A lift arm turns on a 50 mm pin that sticks out from one side of a 20 mm S355 rail, and this part deepens the pin's socket on the rail's other face. The load, up to 80 kN across the pin, acts 31 mm from the rail's near face. The rail's end is rounded to a radius of 66 mm about the pin. A 6 mm keeper plate lies on the part's outer face and locks the pin, with two M8 screws 18 mm to each side of the pin's axis and 34.5 mm above it. A rubber track runs 57 mm from the rail's outer face, and the pin's head and nipple need 23 mm of that. The place is muddy. Two per machine make 240 a year.

An overhung pin presses hardest at the mouth of its socket, by P (4 + 6e/L) / (L d). In the 20 mm rail alone, 80 kN at 31 mm would give 1,064 MPa. With 25 mm added the socket is 45 mm deep and the figure falls to 289 MPa, below the 345 MPa yield of S355 at this thickness. The track leaves no room for much more: 25 mm plus the pin's head and nipple ends 9 mm short of it.

The part is a laser-cut disc of 108 mm. It leaves a 12 mm ledge on the rail's rounded end for the weld. The 50 mm hole is finished in line with the rail's after welding, so that both carry the pin. The two M8 threads keep about 10 mm of metal to the bore and 11 mm to the rim.

The part in CadQuery (millimetres):

```python
"""Rail doubler."""

import cadquery as cq

rail_doubler_t = 25
pin_d = 35
keeper_screws = ((-18, 27), (18, 27))
pivot_pin_d = 50
pivot_keeper_shift = (pivot_pin_d - pin_d) / 2


def make_rail_doubler():
    return (
        cq.Workplane("XZ")
        .circle(54)
        .circle(pivot_pin_d / 2)
        .pushPoints([(x, y + pivot_keeper_shift) for x, y in keeper_screws])
        .circle(8 / 2)
        .extrude(rail_doubler_t / 2, both=True)
    )


result = make_rail_doubler()
```
